A pivot pin in a grapple's lever must neither turn nor slide out. Design the flat piece that secures it; we use 450 a year.

The pin is 50 mm in diameter and sits in a 50 mm hole in the lever. Its end steps down to a stub, 34 mm in diameter and 10 long, that starts flush with the lever's face and has a 5 mm weld chamfer at its outer end. An M12 thread in the lever, 55 mm from the pin's centre, takes a screw with a 19.5 mm wedge-lock washer.

If the bush runs dry, the pin drags with 1.7 kNm. At one of the three places a round hub of 92 mm diameter stands beside the pin, its centre 79 mm away on the side facing away from the screw. Stones strike the area.

A flat flag welded to the stub does both jobs: it turns with the pin and is stopped by one screw. S355, laser-cut, 10 mm thick so that it ends flush with the stub.

Round the pin it has a radius of 32 mm. That overlaps the 50 mm hole by 7 mm all round, so the pin can't slide inward, and the screw keeps it from coming out. The hub leaves 79 − 46 = 33 mm, so there is no room for a much larger radius.

The drag of 1.7 kNm at 55 mm puts 31 kN on the screw. In the 10 mm plate that is 31,000 / (12 × 10) = 258 MPa of bearing pressure, below yield.

The tail is rounded at 16 mm, enough for the washer. Its hole is 13.5 mm, and the bore for the stub 34.4, so the plate slips on before welding.

The part in build123d (millimetres):

```python
"""Locking plate."""

from math import asin, atan2, cos, degrees, dist, radians, sin
from build123d import *

FLAG_R = 32
FLAG_TAIL_R = 16
FLAG_REACH = 55
FLAG_T = 10
FLAG_BORE = 34


def polar(r, angle, centre=(0, 0)):
    return centre[0] + r * cos(radians(angle)), centre[1] + r * sin(radians(angle))


def belt(*circles):
    """The outline that runs anticlockwise round circles (x, y, r), tangent to each: r < 0 is a hollow, r = 0 a corner."""
    ways = [degrees(atan2(b[1] - a[1], b[0] - a[0]) - asin((b[2] - a[2]) / dist(a[:2], b[:2]))) for a, b in zip(circles, circles[1:] + circles[:1])]
    edges = []
    for k, (x, y, r) in enumerate(circles):
        come, go, ahead = ways[k - 1], ways[k], circles[(k + 1) % len(circles)]
        if r:
            sweep = (go - come) % 360 if r > 0 else -((come - go) % 360)
            edges.append(Edge.make_three_point_arc(*(polar(r, come - 90 + sweep * f, (x, y)) for f in (0, 0.5, 1))))
        edges.append(Edge.make_line(polar(r, go - 90, (x, y)), polar(ahead[2], go - 90, ahead)))
    return Face(Wire(edges))


r = FLAG_R

with BuildPart() as plate:
    extrude(belt((0, 0, r), (FLAG_REACH, 0, FLAG_TAIL_R)), amount=FLAG_T)
    Hole(FLAG_BORE / 2 + 0.2)
    with Locations((FLAG_REACH, 0)):
        Hole(13.5 / 2)

result = plate.part
```
